Needed: 4,000 a year, two per lathe tool post. Distances in mm from the post's vertical axis, along this part's own horizontal axis.

- Job: pushed outward by an eccentric, it presses on the flat floor of a tool holder.
- Eccentric: 34 diameter; its surface stands at 16.3 when released and moves between 16.0 and 18.0.
- Post's face: 38.1. Released, this part must lie just below it; fully out, at least 0.95 proud.
- Guides: a 25.5 bore inward of 28.7, and a fixed bush of 21.4 bore from 28.7 to 37.7.
- Return spring round it: 24.6 outside, 21.8 inside, 7 solid, between this part and the bush's inner end.
- Load: 9 kN along the axis, with sliding across the inner end.
- For service it is drawn out through the face, together with its bush.

The inner end slides on the eccentric under 9 kN, so it needs a hard face on a tough core. I turn it from 16MnCr5, case-harden it, and grind both diameters and both ends.

Length follows from the eccentric: 21.6 mm puts the outer end at 37.9 when released, 0.2 below the face, and 1.5 proud at full throw.

The stem is 21.33 mm, with 0.07 mm play in the bush. The head is 25.38 mm, with 0.12 mm in its bore. That gives the eccentric a wide flat to bear on and the spring a shoulder to push. At 2.5 mm thick the head leaves the spring 8.2 mm at full throw, clear of solid. A relief under the head lets the wheel grind the stem up to the shoulder.

An M6 thread in the outer end takes a puller, and its countersink protects the first turn. A shallow 13 mm ring is cut round it.

CAD program (OpenSCAD, mm):

```openscad
// Plunger, stood on its inner end. z = 0 is the face that meets the eccentric,
// 16.3 from the post's axis when released; z points outward, to the post's face.

$fn = 96;
eps = 0.01;

LEAD_IN = 0.5;
BREAK = 0.3;
// DIN 509 E at ground shoulders
RELIEF_W = 2.5;
RELIEF_DEPTH = 0.3;
RELIEF_R = 0.6;
RELIEF_RAMP = 15;
RELIEF_FLAT = RELIEF_W - RELIEF_DEPTH / tan(RELIEF_RAMP);
GUIDE_D = 21.4;
RING_D = 13;
RING_DEPTH = 0.3;
POCKET_D = 25.5;
PLUNGER_D = GUIDE_D - 0.07;
PLUNGER_L = 21.6;
HEAD_D = POCKET_D - 0.12;
HEAD_H = 2.5;
// M6 thread for a puller
PULLER_M = 6;
PULLER_DRILL = 5;
PULLER_SINK = 6.6;
PULLER_DEPTH = 9;
PULLER_HOLE = 12;

// Half section of a blind tapped hole that goes up from z = 0.
function tapped_hole(m, drill, depth, hole) = [
    [m / 2, depth],
    [drill / 2, depth],
    [drill / 2, hole],
    [0, hole + drill / 2 / tan(59)]
];

// A ground diameter that stands on a shoulder at z = 0, with its relief and lead-in.
module journal(d, length, lead) {
    root = d / 2 - RELIEF_DEPTH;
    steps = 24;
    rotate_extrude()
        polygon(concat(
            [[0, -eps], [root + RELIEF_R, -eps]],
            [for (i = [0 : steps])
                let (a = 270 - 90 * i / steps)
                [root + RELIEF_R + RELIEF_R * cos(a), RELIEF_R + RELIEF_R * sin(a)]],
            [
                [root, RELIEF_FLAT],
                [d / 2, RELIEF_W],
                [d / 2, length - lead],
                [d / 2 - lead, length],
                [0, length]
            ]
        ));
}

module head() {
    rotate_extrude()
        polygon([
            [0, 0],
            [HEAD_D / 2 - LEAD_IN, 0],
            [HEAD_D / 2, LEAD_IN],
            [HEAD_D / 2, HEAD_H],
            [0, HEAD_H]
        ]);
}

difference() {
    union() {
        head();
        translate([0, 0, HEAD_H])
            journal(PLUNGER_D, PLUNGER_L - HEAD_H, BREAK);
    }
    translate([0, 0, PLUNGER_L])
        mirror([0, 0, 1]) {
            rotate_extrude()
                polygon(concat(
                    [
                        [0, -eps],
                        [PULLER_SINK / 2, -eps],
                        [PULLER_SINK / 2, 0],
                        [PULLER_M / 2, (PULLER_SINK - PULLER_M) / 2]
                    ],
                    tapped_hole(PULLER_M, PULLER_DRILL, PULLER_DEPTH, PULLER_HOLE)
                ));
            rotate_extrude()
                polygon([
                    [RING_D / 2 - RING_DEPTH, -eps],
                    [RING_D / 2 + RING_DEPTH, -eps],
                    [RING_D / 2 + RING_DEPTH, 0],
                    [RING_D / 2, RING_DEPTH],
                    [RING_D / 2 - RING_DEPTH, 0]
                ]);
        }
}
```
